- What it does: closes the back of a ring-shaped thermostat guard in new installations, hides the hole in the wall and carries the thermostat, up to 115 x 90 mm, on its face.
- Datum: wall face z = 0, ring centre x = y = 0.
- Ring, rear recess: 157.6 x 132.6 mm, from z = 0 to 1.8. In front of it the opening is 154.5 x 129.5 mm.
- Ring, corner lugs: rear faces at z = 17.5, front faces at z = 20, with 3.9 mm holes at x = ±71.5, y = ±60. Tapping screws 3.5 x 13 mm come through from the front.
- The ring is screwed to the wall separately. That must not press this part against the lugs.
- An 18 mm cable plug has to pass near the middle.
- Load: the thermostat's weight, under 5 N. Dry indoor air.
- Light colour, visible from the front.
- 100,000 a year.

The load is small, so cost, looks and a good hold for the tapping screws decide. High-impact polystyrene moulds cheaply in the pale colour and takes formed threads without cracking.

The plate is 2.8 mm thick, with a stepped edge: a 157 x 132 mm flange 1.3 mm thick lies in the recess. Four posts stop against the lugs and hold the plate 0.2 mm off the wall, so tightening the wall screws doesn't load the lugs.

The posts are 7 mm across, twice the screw's diameter, with 2.8 mm pilot holes. They take 10.5 mm of screw, of which about 7 mm, two diameters, is full thread. Wider cores from behind meet the pilots, so no thick lump is left at the posts' feet.

A 22 mm hole passes the cable plug. The thermostat's own screw holes are drilled on site. The gate sits in a well 0.8 mm deep in the back, so its stub can't touch the wall.

The model, in FreeCAD:

```python
"""Wall plate. Here z = 0 is its back, which stands 0.2 mm in front of the wall face."""

import math

import FreeCAD as App
import Part
from FreeCAD import Vector

ROOT_R = 0.7
SHUT_OFF = 3
OPEN_W, OPEN_H, OPEN_R = 154, 129, 2
LUG_BACK = 17.5
SCREW_GRID = (143, 120, 2, 2)
PLATE_T, FLANGE_T, FLANGE_W = 2.8, 1.3, 1.5  # stepped edge
PLATE_SINK = 0.2  # the plate stands clear of the wall, so that the wall screws don't load the lugs
WIRE_HOLES = [(-9.5, -8.5, 22), (11.5, 13.5, 13)]  # x, y, diameter
GATE_MARK, GATE_PAD_D = (-9.5, 13.5, 12), 8
WELL_DEPTH, STUB_D = 0.8, 2.5  # the gate breaks off in a well behind the gate mark, so that its stub clears the wall
DIMPLES, DIMPLE_DEPTH = [GATE_MARK, (-57, 57, 4), (57, 57, 4)], 0.4
POST_D, POST_TOP = 7, LUG_BACK - PLATE_SINK
PILOT_D = 2.8
PILOT_DEPTH = 11.5
POST_CORE_D = 3.8
SCREW_D = 3.5


def tapered(width, height, corner, start, end, draft):
    """A block with round corners and these sizes at level start. It narrows toward level end."""
    inset = (end - start) * math.tan(math.radians(draft))
    x, y = width / 2, height / 2
    cx, cy = x - corner, y - corner  # centres of the corners
    along_x = Part.makePolygon([
        Vector(-x, -cy, start),
        Vector(x, -cy, start),
        Vector(x - inset, -cy, end),
        Vector(-x + inset, -cy, end),
        Vector(-x, -cy, start),
    ])
    along_y = Part.makePolygon([
        Vector(-cx, -y, start),
        Vector(-cx, y, start),
        Vector(-cx, y - inset, end),
        Vector(-cx, -y + inset, end),
        Vector(-cx, -y, start),
    ])
    quarter = Part.makeCone(corner, corner - inset, end - start, Vector(), Vector(0, 0, 1), 90)
    corners = [
        quarter.rotated(Vector(), Vector(0, 0, 1), angle).translated(Vector(px, py, start))
        for angle, px, py in [(0, cx, cy), (90, -cx, cy), (180, -cx, -cy), (270, cx, -cy)]
    ]
    block = Part.Face(along_x).extrude(Vector(0, 2 * cy, 0))
    return block.multiFuse([Part.Face(along_y).extrude(Vector(2 * cx, 0, 0))] + corners).removeSplitter()


def opening(outset):
    """Width, height and corner radius, so far outside the ring's opening at the lugs."""
    return OPEN_W + 2 * outset, OPEN_H + 2 * outset, OPEN_R + outset


def screw_cones(bottom_r, top_r, start, end):
    """A cone at each screw, from level start up to level end."""
    pitch_x, pitch_y, columns, rows = SCREW_GRID
    return [
        Part.makeCone(
            bottom_r,
            top_r,
            end - start,
            Vector((i - (columns - 1) / 2) * pitch_x, (j - (rows - 1) / 2) * pitch_y, start),
        )
        for i in range(columns)
        for j in range(rows)
    ]


foot_r = POST_D / 2 + 0.15
posts = screw_cones(foot_r, POST_D / 2, PLATE_T, POST_TOP)
plate = tapered(*opening(FLANGE_W), 0, FLANGE_T, SHUT_OFF)
plate = plate.multiFuse([tapered(*opening(0), FLANGE_T, PLATE_T, SHUT_OFF)] + posts).removeSplitter()

# the feet of the posts
feet = [
    edge
    for edge in plate.Edges
    if isinstance(edge.Curve, Part.Circle) and abs(edge.Curve.Radius - foot_r) < 1e-4
]
plate = plate.makeFillet(ROOT_R, feet)

# drafted pilot holes with a lead-in
for cone in screw_cones(PILOT_D / 2 - 0.06, PILOT_D / 2 + 0.06, POST_TOP - PILOT_DEPTH, POST_TOP):
    plate = plate.cut(cone)
for cone in screw_cones(PILOT_D / 2, SCREW_D / 2, POST_TOP - 0.5, POST_TOP):
    plate = plate.cut(cone)

# the posts are cored from behind
for cone in screw_cones(POST_CORE_D / 2, PILOT_D / 2 + 0.2, 0, POST_TOP - PILOT_DEPTH):
    plate = plate.cut(cone)

for holes, depth in (WIRE_HOLES, PLATE_T), (DIMPLES, DIMPLE_DEPTH):
    for x, y, diameter in holes:
        plate = plate.cut(Part.makeCylinder(diameter / 2, depth, Vector(x, y, PLATE_T - depth)))

gate = Vector(*GATE_MARK[:2], 0)
well = Part.makeCone(GATE_PAD_D / 2, GATE_PAD_D / 2 - WELL_DEPTH, WELL_DEPTH, gate)
plate = plate.fuse(Part.makeCylinder(GATE_PAD_D / 2, PLATE_T, gate)).removeSplitter()
plate = plate.cut(well)
plate = plate.fuse(Part.makeCylinder(STUB_D / 2, WELL_DEPTH, gate))  # the stub at its longest

result = plate.removeSplitter()
Part.show(result)
```
